The sheet cover over a stage motor on an electron microscope is open at the end that faces the column, and this part closes it. The cover is bent from 1.5 mm steel with 1.5 mm inside radii, and its opening is 139 mm wide and 136.5 mm high from the flat roof it stands on; a motor cable 4 mm thick runs just above that roof and leaves through this end 45 mm to the right of the middle, seen from the front. The cover must lift off without the cable being unplugged, people may lean on its top with 150 N, and 80 a year are needed to match the painted cover.

A flat plate is enough, since the cover already has its other walls. It is laser-cut from 1.5 mm DC01, the same sheet as the cover, so the two weld evenly and take the same powder coat.

The plate measures 139 × 136.5 mm and fills the opening flush with the cover's edge. Its two upper corners have a radius of 1.5 mm, like the inside of the bends, so the weld has no gap to bridge there.

The cable passes through a notch 16 mm wide and 12 mm high, 45 mm from the middle. The notch is open at the bottom edge, so the cover lifts straight off over the cable; with a closed hole the cable would have to be unplugged and threaded. Its upper corners are rounded to 6 mm, kinder to the cable than sharp ones.

Welded in, the plate also props the cover's top. Even the full 150 N is only 0.8 MPa beside the notch (150 N on 123 × 1.5 mm).

The part in CadQuery (millimetres):

```python
"""Tilt drive cover plate."""

import cadquery as cq

SHEET_T = 1.5
BEND_R = 1.5

length, width, height = 142, 86, 138
slot_x, slot_w, slot_h = 45, 16, 12  # place, width, height
x, top = length / 2 - SHEET_T, height - SHEET_T

plate = (
    cq.Workplane("XZ", origin=(0, width / 2, 0))
    .rect(2 * x, top)
    .extrude(SHEET_T)
    .translate((0, 0, top / 2))
    .edges("|Y and >Z")
    .fillet(BEND_R)
)

slot = (
    cq.Workplane("XY")
    .box(slot_w, width, 2 * slot_h)
    .edges("|Y")
    .fillet(6)
    .translate((slot_x, width / 2, 0))
)

result = plate.cut(slot)
```
